The front cover of a low warehouse robot closes the body and carries its face. Origin: floor under the robot's centre; x left, y rearward, z up.

- It meets the side covers at y −315 and a scanner slot at z 180. It stays above z 30 and behind y −480.
- Two chassis brackets hold it, with screws at x ±90, z 81 and 160, on faces at y −440.
- A dark mask with two lit eyes is bonded in from the front, its surface 10 mm below the skin. Behind it each eye has a flange, from x ±197 to ±302 and z 85 to 146, that needs an opening in this cover.
- A camera behind it looks out at x 0, z 111, through a bezel 97 × 24 mm.
- A stop-button panel fills each rear corner from z 46 to 172.
- A rubber contact strip sticks on from z 31 to 42; its lead enters at x 140, z 37.
- 600 a year.

Bosses and a sharply shaped recess rule out a formed sheet, so this cover is injection-moulded in ABS with an even 3 mm wall. Only the bevel along the top thins it, to 0.5 mm at the edge, and the relief at the bosses, to 2 mm.

Every opening is drawn along y, so the mould needs no slides. The general draft is 0.7°. The camera opening and the lead hole have it too, widening toward the front by 0.04 mm a side through the 3 mm wall; with straight sides they would drag on the steel. The corner notches run out on a steep parting face, so their upright edges lean 3.5° there and the halves don't rub as they shut.

The recess floor lies 12.5 mm under the skin, leaving 2.5 mm for the mask's wall. Its inside corners have a 1.5 mm radius. The camera opening is 98 × 25 mm, at least 0.5 mm clear of the bezel all round.

Four bosses of 8 mm, with 3.1 mm holes, take 3.9 mm tapping screws from behind. At the foot they are up to 2.9 mm thick, where 60% of the wall, 1.8 mm, is usual: a plain foot with a 1 mm fillet would gather 4 mm of plastic where it meets the wall, and leave sink marks on the front. So each hole goes 1 mm deeper, into the wall, and a groove 1 mm deep and at least 1.3 mm wide runs round each foot, with a radius of only 0.3 mm in its corner; the thickest spot is then 3.1 mm, close to the wall's 3 mm. The sprue meets a small flat at the lower front edge, where the contact strip hides its mark.

The model, in CadQuery:

```python
"""Fascia."""

import math
import cadquery as cq

SIDES = (1, -1)  # left, right
LENGTH = 980
WIDTH = 680
HEIGHT = 245
SKIRT_Z, SKIRT_HALF_L = 30, 478
END_LEAN, SIDE_LEAN = 6, 1.5
BOW_R, CORNER_R = 600, 115
WALL = 3
SLOT_Z = 180
COVER_SEAM_Y = 315  # end covers meet side covers
BROW = 2.5  # bevel along the top of the fascia
MOULD_DRAFT, SHUT_LEAN = 0.7, 3.5  # an edge that runs out on a steep parting face leans further
EDGE_LEAD, EDGE_LEAD_D = (140, 37), 6  # (x, z)
MASK_DEPTH = 10
MASK_WALL = 2.5
RECESS_MOUTH = [(0, 134), (90, 134), (150, 134), (188, 135), (228, 139), (264, 147), (290, 153), (307, 157), (314, 155), (316, 146), (315, 116),
                (311, 80), (303, 66), (282, 58), (250, 55), (230, 61), (213, 72), (196, 84), (179, 89), (150, 90), (90, 90), (0, 90)]
RECESS_FLOOR = [(0, 129), (90, 129), (150, 129), (188, 130), (227, 134), (262, 142), (285, 148), (299, 151), (304, 149), (306, 142), (305, 115),
                (301, 91), (294, 81), (277, 74), (250, 70), (231, 73), (214, 81), (197, 90), (179, 95), (150, 96), (90, 96), (0, 96)]
LENS_FLANGE = [(197, 101), (235, 85), (284, 90), (299, 104), (302, 146), (278, 143), (262, 118), (197, 118)]
LENS_WINDOW_PLAY = 1
WINDOW_Z = 111
WINDOW_MOUTH = (94, 21)
BEZEL_RIM = 1.5
CORNER_NOTCH = [(350, 172), (324.5, 172), (316.5, 46), (350, 46)]  # (x, z) of the notch for the left stop-button panel, at the covers' seam
CORNER_NOTCH_R = 9
COVER_BOSS_X, COVER_BOSS_Y, COVER_BOSS_ZS, COVER_BOSS_D, COVER_BOSS_HOLE = 90, -440, (81, 160), 8, 3.1
COVER_BOSS_GROOVE = (1.5, 1)  # width and depth, round each boss's foot: it keeps sink marks off the front


def polar(r, angle, about=(0, 0)):
    return (about[0] + r * math.cos(math.radians(angle)), about[1] + r * math.sin(math.radians(angle)))


def tan(angle):
    return math.tan(math.radians(angle))


def turned(section):
    """A solid of revolution about z through (diameter, z)."""
    return cq.Workplane("XZ").polyline([(d / 2, z) for d, z in section]).close().revolve(360, (0, 0, 0), (0, 1, 0)).val()


def outline(points, radius):
    """A polygon, with rounded corners."""
    wire = cq.Wire.makePolygon([cq.Vector(*p) for p in points], close=True)
    return wire.fillet2D(radius, wire.Vertices())


def plan_sizes(z, depth):
    """Half width, half length, the two radii, and the centres of the front bow and the front left corner."""
    w = WIDTH / 2 - (z - SKIRT_Z) * tan(SIDE_LEAN) - depth
    l = SKIRT_HALF_L - (z - SKIRT_Z) * tan(END_LEAN) - depth
    bow, corner = BOW_R - depth, CORNER_R - depth
    cx = w - corner
    return w, l, bow, corner, bow - l, (cx, bow - l - math.sqrt((bow - corner) ** 2 - cx ** 2))


def plan(z, depth=0):
    """The outline at that height, so far under the skin."""
    w, l, bow, corner, bow_y, (cx, cy) = plan_sizes(z, depth)
    turn = math.degrees(math.atan2(cy - bow_y, cx))
    (mx, my), (bx, by) = polar(corner, turn, (cx, cy)), polar(corner, turn / 2, (cx, cy))
    return (
        cq.Workplane("XY", origin=(0, 0, z))
        .moveTo(-mx, my)
        .threePointArc((0, -l), (mx, my))
        .threePointArc((bx, by), (w, cy))
        .lineTo(w, -cy)
        .threePointArc((bx, -by), (mx, -my))
        .threePointArc((0, l), (-mx, -my))
        .threePointArc((-bx, -by), (-w, -cy))
        .lineTo(-w, cy)
        .threePointArc((-bx, by), (-mx, my))
        .close()
        .val()
    )


def skin(depth=0, z0=10, z1=260):
    return cq.Solid.makeLoft([plan(z0, depth), plan(z1, depth)], True)


def on_skin(x, z, depth=0):
    """The point of the front at (x, z), so far under the skin."""
    w, l, bow, corner, bow_y, (cx, cy) = plan_sizes(z, depth)
    on_bow = abs(x) < cx * bow / (bow - corner)
    return cq.Vector(x, bow_y - math.sqrt(bow ** 2 - x ** 2) if on_bow else cy - math.sqrt(corner ** 2 - (abs(x) - cx) ** 2), z)


def pace(points):
    """The parameters of a closed smooth curve at its points, and at its end."""
    ring = [cq.Vector(p) for p in points]
    steps = [(b - a).Length ** 0.7 for a, b in zip(ring, ring[1:] + ring[:1])]
    return [sum(steps[:k]) for k in range(len(steps) + 1)]


def ring_curve(points, like=None):
    """A closed smooth curve; curves that are lofted together take their pace from the same points."""
    edge = cq.Edge.makeSpline([cq.Vector(p) for p in points], periodic=True, parameters=pace(like or points))
    return cq.Wire.assembleEdges([edge])


def whole(half):
    return half + [(-x, z) for x, z in half[-2:0:-1]]


def refined(points, count):
    """More points along a closed smooth curve."""
    edge = ring_curve(points).Edges()[0]
    each = max(count // len(points), 1)
    stops = pace(points)
    out = []
    for u0, u1 in zip(stops, stops[1:]):
        for j in range(each):
            p = edge.positionAt(u0 + (u1 - u0) * j / each, mode="parameter")
            out.append((p.x, p.y))
    return out


def funnel(mouth, floor, under=0):
    """A plug along y that narrows from one ring of points to the other, or the room that it takes so far under the surface."""
    outer, inner = [], []
    for k, (a, b) in enumerate(zip(mouth, floor)):
        ahead = (k + 1) % len(mouth)
        way = (mouth[ahead] + floor[ahead] - mouth[k - 1] - floor[k - 1]).normalized()
        back = way.cross(b - a).normalized() * under
        outer.append(a + (a - b) * 0.25 + back)
        inner.append(b + (b - a) * 0.4 + back)
    flat = lambda ring, y: [(p.x, y, p.z) for p in ring]
    rings = (flat(outer, -LENGTH / 2), outer, inner, flat(inner, -COVER_SEAM_Y - 10))
    return cq.Solid.makeLoft([ring_curve(r, mouth) for r in rings], True)


def face_ring(half, depth):
    return [on_skin(x, z, depth) for x, z in refined(whole(half), 126)]


MASK_BACK = MASK_DEPTH + MASK_WALL


def recess_rim(body, depth):
    """The edges round the recess that lie so far under the skin."""

    def on_rim(edge):
        p = edge.positionAt(0.5)
        if not SKIRT_Z < p.z < SLOT_Z or edge.BoundingBox().xlen < 10:  # the skin's upright seams are no part of the rim
            return False
        return abs(p.y - on_skin(p.x, p.z, depth).y) < 1

    return body.edges().filter(on_rim)


def recess(under, radius=0):
    """The bevelled recess of the face, or the room that it takes so far under the surface."""
    room = cq.Workplane(obj=funnel(face_ring(RECESS_MOUTH, 0), face_ring(RECESS_FLOOR, MASK_BACK), under)).cut(skin(MASK_BACK + under))
    if radius:
        room = recess_rim(room, MASK_BACK + under).fillet(radius)
    return room


COVER_BOSSES = [cq.Location(cq.Plane((s * COVER_BOSS_X, COVER_BOSS_Y, z), (1, 0, 0), (0, 1, 0))) for s in SIDES for z in COVER_BOSS_ZS]


def fascia_core():
    """All that lies behind the fascia, round the four bosses for its brackets."""
    reach = 30
    taper = 2 * reach * tan(MOULD_DRAFT)
    stud = turned([(COVER_BOSS_HOLE - taper / 2, -reach), (COVER_BOSS_D + taper, -reach), (COVER_BOSS_D, 0), (COVER_BOSS_HOLE, 0)])
    width, depth = COVER_BOSS_GROOVE
    rim = COVER_BOSS_D + 2 * width
    relief = turned([(0, -reach), (rim, -reach), (rim + taper, 0), (0, 0)])
    core = cq.Workplane(obj=skin(WALL)).cut(recess(WALL))
    core = recess_rim(core, WALL).fillet(WALL / 2)
    groove_floor = skin(WALL - depth)
    for place in COVER_BOSSES:  # the groove and the hole's end go into the wall
        core = core.union(cq.Workplane(obj=relief.moved(place)).intersect(cq.Workplane(obj=groove_floor)))
    for place in COVER_BOSSES:
        core = core.cut(cq.Workplane(obj=stud.moved(place)))
    return (
        core.edges()
        .filter(lambda e: e.Center().y < COVER_BOSS_Y - 1 and math.pi * COVER_BOSS_D < e.Length() < math.pi * rim)
        .fillet(WALL / 10)
    )


FASCIA_GATE_Z = SKIRT_Z + (SKIRT_HALF_L - COVER_SEAM_Y) * tan(MOULD_DRAFT) + 0.8


def fascia_blank():
    """The fascia, solid toward the rear."""
    knee, reach = SLOT_Z - BROW, LENGTH / 2 - COVER_SEAM_Y
    side = [(-COVER_SEAM_Y, SKIRT_Z), (-COVER_SEAM_Y, SLOT_Z), (-LENGTH / 2, SLOT_Z), (-LENGTH / 2, SKIRT_Z + reach * tan(MOULD_DRAFT))]  # the lower edge rises
    blank = (
        cq.Workplane(obj=cq.Solid.makeLoft([plan(10), plan(knee), plan(knee + 2.9, 2.9)], True))
        .cut(recess(0, WALL / 2))
        .intersect(cq.Workplane("YZ", origin=(-WIDTH, 0, 0)).polyline(side).close().extrude(2 * WIDTH))
    )

    # a facet for the sprue, where the moulding stands furthest forward
    gate_y = round(on_skin(0, FASCIA_GATE_Z + 1).y, 1)
    blank = blank.cut(cq.Workplane("XY", origin=(0, -LENGTH, 0)).box(2 * WIDTH, gate_y + LENGTH, HEIGHT, centered=(True, False, False)))

    eye = outline(LENS_FLANGE, 4).offset2D(LENS_WINDOW_PLAY)[0]
    notch = outline(CORNER_NOTCH, CORNER_NOTCH_R)
    for wire, y, lean in ((eye, on_skin(*LENS_FLANGE[4], 20).y, 0), (notch, 1 - COVER_SEAM_Y, SHUT_LEAN - MOULD_DRAFT)):
        rims = [
            wire.offset2D(0.01 + out * tan(MOULD_DRAFT))[0].moved(cq.Location(cq.Plane((-out * tan(lean), y - out, 0), (1, 0, 0), (0, -1, 0))))
            for out in (0, 110)
        ]
        plug = cq.Workplane(obj=cq.Solid.makeLoft(rims, True))
        blank = blank.cut(plug).cut(plug.mirror("YZ"))

    # from just behind the wall, widening toward the front
    window = (
        cq.Workplane("XZ", origin=(0, on_skin(0, WINDOW_Z, 20).y, WINDOW_Z))
        .slot2D(*(v + 2 * BEZEL_RIM + 1 for v in WINDOW_MOUTH))
        .extrude(40, taper=-MOULD_DRAFT)
    )
    lead_hole = (
        cq.Workplane("XZ", origin=on_skin(*EDGE_LEAD, 2 * WALL).toTuple())
        .circle(EDGE_LEAD_D / 2)
        .extrude(40, taper=-MOULD_DRAFT)
    )
    return blank.cut(window).cut(lead_hole)


result = fascia_blank().cut(fascia_core())
```
